In a drawer interlock, a plastic cam swings through 76 degrees on a pivot fixed to a steel bar. Measure from the bar's front face. The bar is 3 mm thick, with a 5.2 mm hole. The cam is 10.7 mm thick, its bore widening from 7.3 mm at the front to 7.5 mm at the bar, and it must always turn freely. The drawer slides past 14.8 mm in front; behind the bar there is 3.7 mm before the guide's wall. When a child pulls a locked drawer, the cam loads the pivot with about 300 N upright, 4 mm from the bar, and 133 N level, 9 mm out. The pivot is never taken apart. 60,000 a year.

A headed shoulder rivet does the whole job in one piece: the shoulder seats on the bar, so setting the tail cannot pinch the cam. The shoulder is 7 mm in diameter and 11.3 mm long, which leaves the cam 0.6 mm of end play and at least 0.3 mm in its bore.

The head is 11 mm across and 2 mm thick. It overlaps the bore all round and ends 13.3 mm from the bar, 1.5 mm short of the drawer. The set tail is 8 mm wide and 2.2 mm high, 1.5 mm clear of the guide's wall.

The two loads combine to about 1,700 N mm at the bar. If the 5.2 mm shank took all of it, with no help from the shoulder, the stress would be 1,700 / 13.8 = 123 MPa, which soft steel stands. C10C suits both cold heading and setting, and 60,000 a year justify the heading tools. Zinc plating keeps off rust.

The part in CadQuery (millimetres):

```python
"""Rivet."""

import cadquery as cq

STEEL = 3
ROCKER_T = 10.7
SHOULDER_D, RIVET_HEAD_D, RIVET_HEAD_H, RIVET_HOLE, TAIL_D, TAIL_H, PIVOT_PLAY = 7, 11, 2, 5.2, 8, 2.2, 0.3
SHOULDER_L = ROCKER_T + 2 * PIVOT_PLAY


def rivet_section(tail):
    """Head, shoulder and this tail, as (radius, z). The shoulder seats on the bar at z = 0 and leaves the cam free."""
    r, head, top = SHOULDER_D / 2, RIVET_HEAD_D / 2, SHOULDER_L + RIVET_HEAD_H
    return [(0, top), (head - 0.5, top), (head, top - 0.5), (head, SHOULDER_L), (r, SHOULDER_L), (r, 0), *tail]


def turned(*points):
    """A round part from its half section, (radius, z)."""
    return cq.Workplane("XZ").polyline(points).close().revolve(360, (0, 0, 0), (0, 1, 0))


r, end = RIVET_HOLE / 2, -STEEL - TAIL_H

result = turned(*rivet_section([(r, 0), (r, -STEEL), (TAIL_D / 2, -STEEL), (r, end), (0, end)]))
```
